Design a bright ornament for the side of a spur's shank, just behind the band that goes round the boot. It is seen from one side only.

Measured back from the band's outer face:

- the shank's side is flat, about 22 mm high at 2.4 mm and 13 mm high at 15 mm, with curved edges above and below;
- a weld bead covers the first 2.4 mm and is dressed before the ornament goes on;
- a second ornament begins about 19 mm back, and a strip of dark steel should show between the two.

It carries no load, but boots, stirrups and mud rub on it. It has to stay put, stay bright and offer no corner to snag. The workshop makes 2,000 a year in small batches and does not want a die for it.

The weld sets the front edge: the overlay starts 2.4 mm behind the band, where the bead ends, so it can lie flat on the shank. It stops about 15 mm back and leaves some 4 mm of dark steel before the next ornament.

Above and below it follows the shank's curves, set in by 0.3 mm. A small error in hand placing then does not push an edge past the steel. Corners have a 0.3 mm radius.

Flat nickel silver sheet, 0.91 mm thick, is engraved and cut to outline without a die. Its plain back is soldered over the whole area, and the metal is the same colour all through, so rubbing does not change it.

Fans of curved lines open backward and upward, two border lines run along the front, and short strokes cross the middle. All are 0.3 mm wide and 0.3 mm deep.

The front border line leaves 0.43 mm of metal along the overlay's front edge. With the whole engraving 0.3 mm further forward, that would be a rib only 0.13 mm thick and 0.3 mm high, which a stirrup can fold into a burr that snags.

The part in CadQuery (millimetres):

```python
"""Root overlay.

x = 0 is the band's inner face, so the outer face is at x = -band_t, and -x is back.
y runs up from the band's lower edge, z outward from the shank's side.
"""

import math

import cadquery as cq

band_h = 25.4
band_t = 3.42
rowel_at, nose_r, nose_angles = (-37.2, 3.8), 4.3, (137, 312)
shank_back, shank_belly = [(-23, 19), (-9, 23.5)], [(-26, 6.8), (-13, 6.2)]
weld_leg = 2.4  # the fillet weld on each side of the root, dressed hollow, is the blend into the band; its bead is not drawn
overlay_t, overlay_inset = 0.91, 0.3
corner_r = 0.3  # no needle points to snag or to burn away
cut_w = 0.3
cut_depth = 0.3
root_plate = [(-band_t - weld_leg + overlay_inset, 0), (-band_t - weld_leg + overlay_inset, 26), (-19, 26), (-18.3, 0)]
root_fans = [
    ([(-7.7, 4.6), (-12.1, 8.1), (-16.3, 12.8)], [(-8, 6.8), (-12.3, 13.4), (-17.6, 19.6)], 4),
    ([(-8.9, 9.6), (-11.3, 13.8), (-14.9, 18.2)], [(-7.4, 8), (-8.3, 12.5), (-10.3, 16.5)], 3),
    ([(-7, 6), (-7.5, 21)], [(-6.4, 4), (-6.4, 22)], 2),  # the border, far enough from the front edge to leave no thin rib
    ([(-10.8, 6.7), (-9.2, 8.6)], [(-16.3, 15.3), (-14.5, 17.5)], 7),
]


def shank_shape():
    """The shank from the side: a round nose, an arched back that sweeps up into the band and a hollow belly."""
    top, low = [
        (rowel_at[0] + nose_r * math.cos(math.radians(a)), rowel_at[1] + nose_r * math.sin(math.radians(a)))
        for a in nose_angles
    ]
    return (
        cq.Workplane("XY")
        .moveTo(*top)
        .threePointArc(*shank_back)
        .tangentArcPoint((-band_t, band_h), relative=False)
        .moveTo(*top)
        .threePointArc((rowel_at[0] - nose_r, rowel_at[1]), low)
        .threePointArc(*shank_belly)
        .tangentArcPoint((-band_t, 0), relative=False)
        .lineTo(-band_t, band_h)
        .wire()
        .extrude(overlay_t)
    )


def make_stroke(spots):
    return cq.Edge.makeThreePointArc(*spots) if len(spots) == 3 else cq.Edge.makeLine(*spots)


def strokes(fans):
    """The engraved strokes: each is an arc through three points, or a line through two."""
    edges = []
    for first, last, count in fans:
        for share in [i / (count - 1) for i in range(count)]:
            spots = [cq.Vector(*a) * (1 - share) + cq.Vector(*b) * share for a, b in zip(first, last)]
            edges.append(make_stroke(spots))
    return edges


def cut_shape(stroke):
    """The outline of a stroke, cut_w wide with round ends."""
    shares = (0, 0.5, 1) if stroke.geomType() == "CIRCLE" else (0, 1)
    left, right = [
        [stroke.positionAt(t) + stroke.tangentAt(t).cross(cq.Vector(0, 0, side)) for t in shares]
        for side in (-cut_w / 2, cut_w / 2)
    ]
    start_tip = stroke.positionAt(0) - stroke.tangentAt(0) * (cut_w / 2)
    end_tip = stroke.positionAt(1) + stroke.tangentAt(1) * (cut_w / 2)
    return cq.Wire.assembleEdges(
        [
            make_stroke(left),
            cq.Edge.makeThreePointArc(left[-1], end_tip, right[-1]),
            make_stroke(right[::-1]),
            cq.Edge.makeThreePointArc(right[0], start_tip, left[0]),
        ]
    )


def plate_shape(under, area):
    """What an overlay covers of the steel under it."""
    return (
        under.intersect(cq.Workplane("XY").polyline(area).close().extrude(overlay_t))
        .faces("<Z")
        .wires()
        .toPending()
        .offset2D(-overlay_inset - corner_r)
        .offset2D(corner_r)
        .extrude(overlay_t, combine=False)
    )


plate = plate_shape(shank_shape(), root_plate)

for stroke in strokes(root_fans):
    cut = cq.Workplane("XY").add(cut_shape(stroke)).toPending().extrude(cut_depth)
    plate = plate.cut(cut.translate((0, 0, overlay_t - cut_depth)))

result = plate
```
